Each driven wheel of a small robot turns on its own stub axle. Distances run outward from the inboard face of the inboard bearing.

- Two 608 bearings, bore 8, at 0–7 and 30–37. The axle must stay put in them both ways.
- A shim ring at 38–39, a toothed pulley at 39–60 and a wheel hub at 60–86.5 slide on, all for a 10 mm shaft. An M5 x 12 screw with a 2 mm washer clamps them from the outer end.
- M4 set screws, in line, at 56 (pulley) and 74.5 (hub). A second pulley screw sits at a right angle.
- Peak torque 1.5 N m. Wheel load 190 N at 82, when someone steps on the middle of the robot.
- 800 a year; indoor use.

The worst section is at the outboard bearing: 190 N x 48.5 mm on an 8 mm shaft is 183 MPa. C45 carries that without hardening. The axle is turned from both ends, then the flat is milled and the part oiled.

A collar, 12 across and 1 thick, stops the outboard bearing. A circlip groove of 7.6 holds the inboard one with 0.3 of play, 0.1 of it the clip's own in its groove. The seats are 8.005 for a light press. Both rings go on from the inboard end, so the outboard one is pressed over both seats; the shaft between them is relieved to 7.8, which leaves it free on the way.

Beyond the collar the shaft is 9.98. It ends 0.5 short of the hub's face, so the end screw clamps the stack and not the axle. One flat, 3.5 from the axis, serves both in-line set screws. The M5 thread is 14 deep, and the screw enters 9.5.

The hub's set screw therefore bears on only 1 mm of steel over open thread. At a usual 2 N m it pushes with 2.5 kN and would dent that wall, so it is tightened to only 0.5 N m, which is 0.6 kN, with threadlocker. A shorter thread would not spare the wall: the end screw's tip is at 76.5, and the tap needs its hole to run on past that, under the set screw. The torque does not need it: the end screw, at 4 N m, clamps the stack with 4 kN, and 4 kN x 0.15 x 5.5 mm at the collar is 3.3 N m of grip against the peak of 1.5.

CAD program (FreeCAD, mm):

```python
"""Axle. Its z runs outward from its inboard end, 3 inboard of the inboard bearing's face.

AXLE_END and the sizes whose names end in _X are measured from the robot's middle, where that bearing's face is at 86.
"""

import FreeCAD as App
import Part
from FreeCAD import Vector

PITCH = {2: 0.4, 2.5: 0.45, 3: 0.5, 4: 0.7, 5: 0.8, 8: 1.25, 10: 1.5}
LEAD_IN = 0.5
SHAFT_PRESS = 0.005  # k5, for a ball bearing
CARRIER_X = 86
BEARING_608 = (8, 22, 7)
BEARING_SPAN = 37
AXLE_X, AXLE_END, AXLE_COLLAR, AXLE_SEAT, AXLE_FLAT, AXLE_TAP, AXLE_DRILL = 83, 172, (12, 1), 10, 3.5, 14, 17
CLIP_GROOVE = 7.6
CLIP_SLOT = 0.9
AXLE_RELIEF, RELIEF_RAMP = 7.8, 1  # between the bearings' seats, so that the outboard ring is free on its way from one to the other
END_PLAY = 0.2
SEAT_PLAY = 0.02
Z = Vector(0, 0, 1)
COLLAR_X = CARRIER_X + BEARING_SPAN
SHIM_X = COLLAR_X + AXLE_COLLAR[1]
RELIEF_X = (CARRIER_X + BEARING_608[2] + RELIEF_RAMP, COLLAR_X - BEARING_608[2] - RELIEF_RAMP)
CLIP_X = CARRIER_X - END_PLAY


def block(xs, ys, zs):
    size = [abs(b - a) for a, b in (xs, ys, zs)]
    return Part.makeBox(*size, Vector(min(xs), min(ys), min(zs)))


def bore(shape, d, point, way, depth, lead_in=0):
    shape = shape.cut(Part.makeCylinder(d / 2, depth, point, way))
    if lead_in:
        shape = shape.cut(Part.makeCone(d / 2 + lead_in, d / 2, lead_in, point, way))
    return shape


def turned(points):
    """A section of (radius, z), revolved about z."""
    section = Part.makePolygon([Vector(x, 0, z) for x, z in points + points[:1]])
    return Part.Face(section).revolve(Vector(0, 0, 0), Z, 360)


r, seat, c = (BEARING_608[0] + SHAFT_PRESS) / 2, (AXLE_SEAT - SEAT_PLAY) / 2, LEAD_IN
groove, near, far, collar, shoulder, end = (x - AXLE_X for x in (CLIP_X, *RELIEF_X, COLLAR_X, SHIM_X, AXLE_END))
axle = turned([(0, 0), (r - c, 0), (r, c), (r, groove - CLIP_SLOT), (CLIP_GROOVE / 2, groove - CLIP_SLOT), (CLIP_GROOVE / 2, groove), (r, groove),
               (r, near), (AXLE_RELIEF / 2, near + RELIEF_RAMP), (AXLE_RELIEF / 2, far - RELIEF_RAMP), (r, far), (r, collar),
               (AXLE_COLLAR[0] / 2, collar), (AXLE_COLLAR[0] / 2, shoulder), (seat, shoulder), (seat, end - c), (seat - c, end), (0, end)])
axle = axle.cut(block((AXLE_FLAT, AXLE_SEAT), (-AXLE_SEAT, AXLE_SEAT), (shoulder, end)))  # over the thread it bears the hub's set screw at 0.5 N m, no more
axle = bore(axle, 5, Vector(0, 0, end), -Z, AXLE_TAP, 0.3)
axle = bore(axle, 5 - PITCH[5], Vector(0, 0, end), -Z, AXLE_DRILL)

result = axle.removeSplitter()
Part.show(result)
```
